The hollow shank of a live lathe centre has to be closed at its back end, and the same piece receives the push of the tailstock screw that ejects the centre.

Measured from the shank's end face:
- Thread M12 in the shank, 22 mm deep, its mouth opened to 12.6 mm. The end face is flat to 18 mm across.
- The screw must meet the piece 5 mm behind the face.
- The quill's bore leaves a 19.5 mm circle free there.
- Push: at most 4,000 N, the thrust that seated the taper.
- It keeps oil in and dirt out, without sealing compound.
- A repair shop takes it out with an ordinary screwdriver to reach the spindle.

Quantity: 5,000 a year.

Small, threaded and round, this is bar-lathe work, and free-cutting 11SMnPb30 turns and threads cleanly. It is blackened afterwards.

The ejecting push should not rest on the thread alone. A 14 mm collar seats on the shank's end face round the 12.6 mm mouth. That is 29 mm², so 4,000 N would give 137 MPa even if the thread took nothing. A 9.4 mm neck, 3 mm long, lets the thread run out below the collar so that it seats fully. The stem is 18 mm long and stops 4 mm short of the thread's end.

The head is 18.5 mm across, inside the free circle, and domed by 2 mm, so the screw pushes near the axis. A slot, 2 mm wide and 2 deep, crosses the dome for the screwdriver. The screw therefore bears on the slot's edges and will mark them in time.

The model, in OpenSCAD:

```openscad
// Plug.

$fn = 96;

TAIL_THREAD = 12;
PLUG_D = 18.5;
PLUG_RIM = 2;
PLUG_DOME = 2;
PLUG_ROUND = 0.6;
COLLAR_D = 14;  // wider than the thread, so that it seats on the tail
COLLAR_L = 1;
PLUG_L = 18;
PLUG_CHAMFER = 1.2;
PLUG_NECK_D = 9.4;
PLUG_NECK_L = 3;
SLOT_W = 2;  // across the dome, for a 2 x 12 screwdriver
SLOT_DEPTH = 2;
PLUG_H = COLLAR_L + PLUG_RIM + PLUG_DOME;

// The dome's sphere, and the rounding between it and the rim
DOME_R = (pow(PLUG_D / 2, 2) + pow(PLUG_DOME, 2)) / (2 * PLUG_DOME);
DOME_Z = PLUG_H - DOME_R;
ROUND_X = PLUG_D / 2 - PLUG_ROUND;
ROUND_Z = DOME_Z + sqrt(pow(DOME_R - PLUG_ROUND, 2) - pow(ROUND_X, 2));
DOME_ANGLE = asin(ROUND_X / (DOME_R - PLUG_ROUND));  // from the axis to the rounding
STEPS = 24;

function arc(centre, r, from, to) =
    [for (i = [0:STEPS]) let (a = from + (to - from) * i / STEPS) centre + r * [cos(a), sin(a)]];

module section() {
    polygon(concat(
        [
            [0, -PLUG_L],
            [TAIL_THREAD / 2 - PLUG_CHAMFER, -PLUG_L],
            [TAIL_THREAD / 2, -PLUG_L + PLUG_CHAMFER],
            [TAIL_THREAD / 2, -PLUG_NECK_L],
            [PLUG_NECK_D / 2, -PLUG_NECK_L],
            [PLUG_NECK_D / 2, 0],
            [COLLAR_D / 2, 0],
            [COLLAR_D / 2, COLLAR_L]
        ],
        arc([ROUND_X, COLLAR_L + PLUG_ROUND], PLUG_ROUND, -90, 0),
        arc([ROUND_X, ROUND_Z], PLUG_ROUND, 0, 90 - DOME_ANGLE),
        arc([0, DOME_Z], DOME_R, 90 - DOME_ANGLE * (1 - 1 / STEPS), 90)
    ));
}

module plug() {
    difference() {
        rotate_extrude() section();
        translate([-PLUG_D, -SLOT_W / 2, PLUG_H - SLOT_DEPTH])
            cube([2 * PLUG_D, SLOT_W, PLUG_H]);
    }
}

plug();
```
